- Half of a free-running caster wheel for a robotic mower. Two of this same piece, face to face, make the wheel, so it has to fit itself.
- Finished wheel: 78 mm diameter; it runs between fork legs 42 mm apart.
- It turns on a fixed 8 mm steel pin, up to about 90 rpm, in wet grass and grit.
- The wheel carries 49 N in use and 150 N in a shock.
- It swivels on the lawn and should not cut into the turf.
- The joint must keep water out of the rim and stay closed for life.
- 60,000 halves a year.

A hollow wheel in two shells avoids a thick, slow-cooling moulding, and one mould serves both sides. Polypropylene runs on a wet steel pin without grease and welds well to itself.

Two pegs and two sockets sit on a 26 mm radius, placed so that a half turned over meets its twin. They centre the halves for welding at rim and hub.

The rim's wall is about 2.6 mm thick at the seam. Outside, it curves away with a 14 mm radius, so the wheel has no sharp edge to scrub the turf. Six ribs of 1.4 mm carry the load from rim to hub. They stop 2.5 mm short of the seam and so do not disturb the weld.

At the seam the rim and the hub each stand 0.5 mm further out than the bosses round the pegs and sockets. If all ended level, there would be nothing to melt and the bosses would hold the joint open. A hot plate with holes for the pegs touches only these two rings and melts them; the bosses then stop the halves at the right width. The weld's bead would also reach the pin, which is only 0.35 mm away at the seam, so an 8.3 mm drill clears the bore after welding. Round the outside of the rim the bead would stand beyond the 78 mm and press a ridge into the turf, so there it is trimmed flush.

The bore is 8.3 mm at the hub's faces, which lets grit pass, and widens to 8.7 mm at the seam for draft. The pin therefore bears near the two faces; what the drill leaves of the bead between them has the same 8.3 mm and can only share the load. Over some 3 mm at each, 150 N presses with about 3 MPa, which polypropylene carries easily. Each hub face stands proud of the wheel's side and leaves 0.5 mm to the fork.

The part in FreeCAD (millimetres):

```python
"""Caster wheel half."""

import math
import FreeCAD as App
import Part
from FreeCAD import Vector

CASTER_R = 39
CASTER_W = 40
STEM_D = 8
PEG_R, PEG_D, PEG_L = 26, 2.4, 3
MELT = 0.5                  # by which rim and hub stand out at the seam, to be melted in welding


def tan(degrees):
    return math.tan(math.radians(degrees))


def polar(r, degrees):
    return r * math.cos(math.radians(degrees)), r * math.sin(math.radians(degrees))


def outline(corners):
    """A closed outline in the XZ plane through corners (x, z) or (x, z, radius)."""
    points = [Vector(c[0], 0, c[1]) for c in corners]
    bends = []
    for k, (corner, point) in enumerate(zip(corners, points)):
        into = (point - points[k - 1]).normalize()
        out = (points[(k + 1) % len(points)] - point).normalize()
        if len(corner) > 2:
            r, turn = corner[2], into.getAngle(out)
            reach = r * math.tan(turn / 2)
            middle = point + (out - into).normalize() * (r / math.cos(turn / 2) - r)
            bends.append((point - into * reach, middle, point + out * reach))
        else:
            bends.append((point, None, point))
    edges = []
    for (start, middle, end), following in zip(bends, bends[1:] + bends[:1]):
        if middle is not None:
            edges.append(Part.Arc(start, middle, end).toShape())
        edges.append(Part.makeLine(end, following[0]))
    return Part.Wire(edges)


def turned(profile):
    """A solid of revolution about the Z axis, from (radius, height) points."""
    return Part.Face(outline(profile)).revolve(Vector(0, 0, 0), Vector(0, 0, 1), 360)


def taper(at, z0, z1, d, draft=0.5):
    """A round boss or hole, d across at z0, that narrows toward z1; a negative draft widens it."""
    height = abs(z1 - z0)
    return Part.makeCone(d / 2, d / 2 - height * tan(draft), height, Vector(at[0], at[1], z0), Vector(0, 0, z1 - z0))


def rib(x0, x1, tip, root, t, draft=0.5):
    """A wall along X, t thick at its free edge."""
    a, b = t / 2, t / 2 + (root - tip) * tan(draft)
    section = Part.makePolygon([Vector(x0, -a, tip), Vector(x0, a, tip), Vector(x0, b, root), Vector(x0, -b, root), Vector(x0, -a, tip)])
    return Part.Face(section).extrude(Vector(x1 - x0, 0, 0))


def spun(shape, count):
    return [shape.rotated(Vector(0, 0, 0), Vector(0, 0, 1), 360 * k / count) for k in range(count)]


def circle_of(r, count, start=0):
    return [polar(r, start + 360 * k / count) for k in range(count)]


side, bore = CASTER_W / 2, STEM_D / 2 + 0.15                # an 8.3 mm drill clears the weld's bead from the bore
half = turned([(CASTER_R, -MELT), (CASTER_R, 0), (CASTER_R - 2, side - 2, 14), (14, side - 1), (13.5, side - 2.5), (8, side - 2.5), (7.5, side + 0.5), (bore, side + 0.5),
               (bore + 0.2, 0), (bore + 0.2, -MELT), (7, -MELT), (7, 0), (7.2, side - 5), (15.5, side - 5), (16, side - 3.7), (CASTER_R - 4.5, side - 4.5, 11.5),
               (CASTER_R - 2.6, 0), (CASTER_R - 2.6, -MELT)])

room = turned([(6, 2), (CASTER_R - 1.3, 2), (CASTER_R - 3.3, side - 3.3, 12.5), (6, side - 3.6)])
ribs = [room.common(wall) for wall in spun(rib(5, CASTER_R, 2.5, side, 1.4), 6)]
half = half.fuse(ribs).removeSplitter()

pegs, sockets = circle_of(PEG_R, 2, 60), circle_of(PEG_R, 2, 120)                       # they locate the halves for welding
posts = [taper(at, 0, side - 3.2, PEG_D + 2, -1) for at in pegs + sockets]
half = half.fuse(posts + [taper(at, 0, -PEG_L, PEG_D, 1) for at in pegs]).removeSplitter()
half = half.cut([taper(at, 0, side - 6, PEG_D + 0.1) for at in sockets])

result = half.removeSplitter()
Part.show(result)
```
